- Carries a latching rocker, a lock arm and a position flag, which turn together through about 28°.
- Datum: outer face of the inner cage plate; outward positive, mm.
- Bushes: 12 bore, −6 to +1; 20 bore, 81.5 to 93, with its flange inward.
- Rocker: two 5 mm cheeks at 9.5 and 26.5, with 19 mm square holes cut for a 25 mm round.
- Lock arm: 20 bore, 124 to 134, held by a 5 mm cross pin. Seen from outside, the pin lies 3° clockwise of a flat's normal.
- Front plate: 22 mm hole, 144 to 149.
- Flag: 4 mm thick from 172.5, with a 15 mm square hole aligned with the rocker's.
- Panel: back face at 177; it keeps the flag on the shaft.
- Worst load: a forced handle pushes the lock arm toward the shaft with 4.3 kN, at 126.
- Everything beyond 93 is fitted from outside.
- Indoors; 2,000 a year.

The forced handle governs the diameter. Its 4.3 kN acts about 39 mm beyond the centre of the outer bush: 4,300 × 39 = 168 N·m. On the 19.94 mm section that is 168,000/778 = 216 MPa, so I choose C45 and turn it from bar.

Diameters step so that pieces slide on in order. A short 11.94 mm journal enters the inner bush. Next comes 25 mm stock, milled to a 19 mm square up to 31.5 mm from the datum. The full round begins there and forms a shoulder against the outer cheek.

At 81.3 mm the shaft drops to 19.94 mm. That shoulder sits 0.2 mm from the outer bush's flange and limits end play. The lock arm's cross hole lies at the load, where bending is almost nil, and not at the bush. A 15 mm square, 3.8 mm long, ends the shaft and sets the flag's angle.

CAD program (build123d, mm):

```python
"""Rocker shaft. z runs outward from its inner end, which lies at -4.5 from the brief's datum."""

from math import acos, atan2, cos, degrees, dist, radians, sin
from build123d import *

O = (0, 0)
UP = (Align.CENTER, Align.CENTER, Align.MIN)
CUT = Mode.SUBTRACT
RUN = 0.06
EDGE = 0.5
PLATE = 5
MAIN = (-104, 494)
ROCKER = (-130, 435)
PORT = (-60, 350)
SHAFT_D = 25
SWING = 54
CRANK_R, CRANK_ANGLE, ROCKER_R, ROCKER_ANGLE = 50, 70, 85, 28
ARM_T = 10
DRIVE_R, ECCENTRIC, ECCENTRIC_ANGLE = 41, 19, 118  # the handle is off the camshaft's axis: 130 degrees give half a turn
PIN_TRAVEL = 8
FINGER_BACK = ((63, 26), (0, 36))
LOCKED_AT = 115
BIG_SQUARE = 19
SQUARE = 15
CHEEK_Y = (-319.5, -336.5)
FINGER_Y = -426
LOCK_Y = FINGER_Y - PIN_TRAVEL
SHUTTER_Y = -482.5


def polar(at, r, angle):
    return at[0] + r * cos(radians(angle)), at[1] + r * sin(radians(angle))


def bearing(a, b):
    return degrees(atan2(b[1] - a[1], b[0] - a[0]))


def swung(point, angle, about=O):
    return polar(about, dist(about, point), bearing(about, point) + angle)


def apex(a, from_a, b, from_b, side):
    """The point at these distances from a and b, left (1) or right (-1) of the line between them."""
    span = dist(a, b)
    return polar(a, from_a, bearing(a, b) + side * degrees(acos((from_a**2 + span**2 - from_b**2) / (2 * from_a * span))))


def rocker_turn(main):
    return ROCKER_ANGLE - bearing(ROCKER, apex(ROCKER, ROCKER_R, swung(CRANK_PIN, -main, MAIN), LINK, -1))


CRANK_PIN, ROCKER_PIN = polar(MAIN, CRANK_R, CRANK_ANGLE), polar(ROCKER, ROCKER_R, ROCKER_ANGLE)
LINK = dist(CRANK_PIN, ROCKER_PIN)
LATCHED = rocker_turn(SWING)
CAMSHAFT = polar(PORT, ECCENTRIC, ECCENTRIC_ANGLE)
DRIVE_PIN = polar(CAMSHAFT, DRIVE_R, ECCENTRIC_ANGLE + 90)
FINGER_ANGLE = bearing(PORT, DRIVE_PIN)
BACK_ANGLE = bearing(*FINGER_BACK) - 90
LOCK_ANGLE = FINGER_ANGLE - LOCKED_AT + BACK_ANGLE - 180
ROCKER_SHAFT_Y = -305.5
ROCKER_SHAFT = [(12 - RUN, 5.8), (SHAFT_D, 80), (20 - RUN, 95)]


def outline(*corners, mode=Mode.ADD):
    """Draws a polygon in the open sketch; a corner's third number is its radius."""
    with BuildSketch() as shape:
        turning = sum(a[0] * b[1] - a[1] * b[0] for a, b in zip(corners, corners[1:] + corners[:1]))
        Polygon(*[c[:2] for c in corners][:: 1 if turning > 0 else -1], align=None)
        for x, y, radius in (c for c in corners if len(c) == 3):
            fillet(shape.vertices().sort_by_distance((x, y, 0))[0], radius)
    add(shape.sketch, mode=mode)


def drill(d, at, way, depth):
    with Locations(Plane(at, z_dir=way)):
        Cylinder(d / 2, depth, align=UP, mode=CUT)


def profile(steps, edges=(EDGE, EDGE)):
    """The outside of a stepped shaft as (radius, z), with a chamfer at each end."""
    points, z = [], 0
    for d, length in steps:
        points += [(d / 2, z), (d / 2, z + length)]
        z += length
    (first, _), (last, _), (a, b) = points[0], points[-1], edges
    return [(first - a, 0), (first, a), *points[1:-1], (last, z - b), (last - b, z)]


def length(steps):
    return sum(step[1] for step in steps)


def revolved(points, bore=0, mode=Mode.ADD):
    with BuildSketch(Plane.XZ.rotated((0, 0, 180))) as half:
        outline((bore / 2, points[0][1]), *points, (bore / 2, points[-1][1]))
    revolve(half.sketch, Axis.Z, mode=mode)


def cross_hole(d, z, across, angle=0):
    return d, (*polar(O, across / 2, angle), z), (*polar(O, -1, angle), 0), across


ROCKER_FLATS = [(BIG_SQUARE, 4, 0, ROCKER_SHAFT_Y - CHEEK_Y[1] + PLATE), (SQUARE, 4, ROCKER_SHAFT_Y - SHUTTER_Y, length(ROCKER_SHAFT))]
ROCKER_HOLE = cross_hole(5, ROCKER_SHAFT_Y - LOCK_Y + ARM_T / 2, 20, LOCK_ANGLE + LATCHED + 90)
steps = ROCKER_SHAFT
bore = 0
flats = ROCKER_FLATS
drilled = [ROCKER_HOLE]
edges = (EDGE, EDGE)

with BuildPart() as piece:
    revolved(profile(steps, edges), bore)
    for across, count, z0, z1 in flats:
        with Locations((0, 0, z0)), PolarLocations(across / 2 + 20, count):
            Box(40, 60, z1 - z0, align=UP, mode=CUT)
    for hole in drilled:
        drill(*hole)

result = piece.part
```
